- Carries a cable clamp on the outer side of a robot's lower arm, near the elbow.
- Datum: midway between two machined pads on the arm. Each pad has a tapped M6 hole, one 22 mm above the datum and one 22 mm below.
- The clamp is a bent strap with four 6.6 mm holes, 52 mm to each side of the datum and 20 mm above and below it. Its feet reach 61 mm to each side.
- A 72 mm cable sleeve runs upward under the strap, right over the two pads, and must find nothing to chafe on.
- The sleeve sways and tugs at every move.
- Strap and sleeve come off for repair while the plate stays.
- One per robot, 400 a year.

The pads lie under the sleeve and the strap's screws beside it, so a flat plate has to bridge the two patterns. The strap must come off alone, which means that its screws need threads in the plate itself. Mild steel 6 mm thick gives an M6 six turns, enough for a cable clamp, without nuts behind it.

The two screws into the arm are countersunk to 13.5 mm, so their heads lie flush beneath the sleeve.

The plate is 126 mm wide, 2 mm more than the strap's feet on each side. It runs from 42 mm below the datum to 50 mm above, and its corners are rounded to 8 mm. It is cut by laser, then tapped and countersunk, and its outer rim is rounded with a milling cutter. It needs no bend, because the pads already stand proud of the arm's curved side.

The swaying sleeve crosses the plate's top and bottom edges, and would chafe there if they stayed square from the laser. They are therefore rounded to 2 mm on the outer face. The rounding runs on round the corners and along the sides, where it takes just the 2 mm that the plate has beyond the strap's feet, so these still lie on the flat.

The part in FreeCAD (millimetres):

```python
"""Upper clamp plate."""

import FreeCAD as App
import Part
from FreeCAD import Vector

CLEAR = {3: 3.4, 4: 4.5, 5: 5.5, 6: 6.6, 8: 9, 10: 11, 12: 13.5, 16: 17.5, 20: 22}


def grid(us, vs):
    return tuple((u, v) for u in us for v in vs)


def drill(spots, d):
    """Cutters for holes through the plate."""
    return [Part.makeCylinder(d / 2, PLATE_THICK + 2, Vector(u, v, -1)) for u, v in spots]


PLATE_SCREWS = grid((0,), (-22, 22))

# A hat that holds the harness, with two screws in each foot.
STRAP_INSIDE, STRAP_WIDTH = 78, 64
t, foot = 2, 18
strap_middle = foot + 2 * t + STRAP_INSIDE / 2
# Its screws' spots, measured from the middle of the hat.
strap_screws = grid((9 - strap_middle, strap_middle - 9), (12 - STRAP_WIDTH / 2, STRAP_WIDTH / 2 - 12))

PLATE_THICK = 6
SINK_D = 13.5
RIM_R = 2  # the sleeve sways across the outer face's top and bottom edges
low, high = -42, 50
half = strap_middle + 2

plate = Part.makeBox(2 * half, high - low, PLATE_THICK, Vector(-half, low, 0))
corners = [e for e in plate.Edges if abs(e.CenterOfMass.z - PLATE_THICK / 2) < 1e-6]
plate = plate.makeFillet(8, corners)
rim = [e for e in plate.Edges if e.CenterOfMass.z > PLATE_THICK - 1e-6]
plate = plate.makeFillet(RIM_R, rim)

# Its countersunk screws lie under the harness
holes = drill(PLATE_SCREWS, CLEAR[6]) + drill(strap_screws, 6)
sinks = [Part.makeCone(0, SINK_D / 2, SINK_D / 2, Vector(u, v, PLATE_THICK - SINK_D / 2)) for u, v in PLATE_SCREWS]
for cutter in holes + sinks:
    plate = plate.cut(cutter)

result = plate
Part.show(result)
```
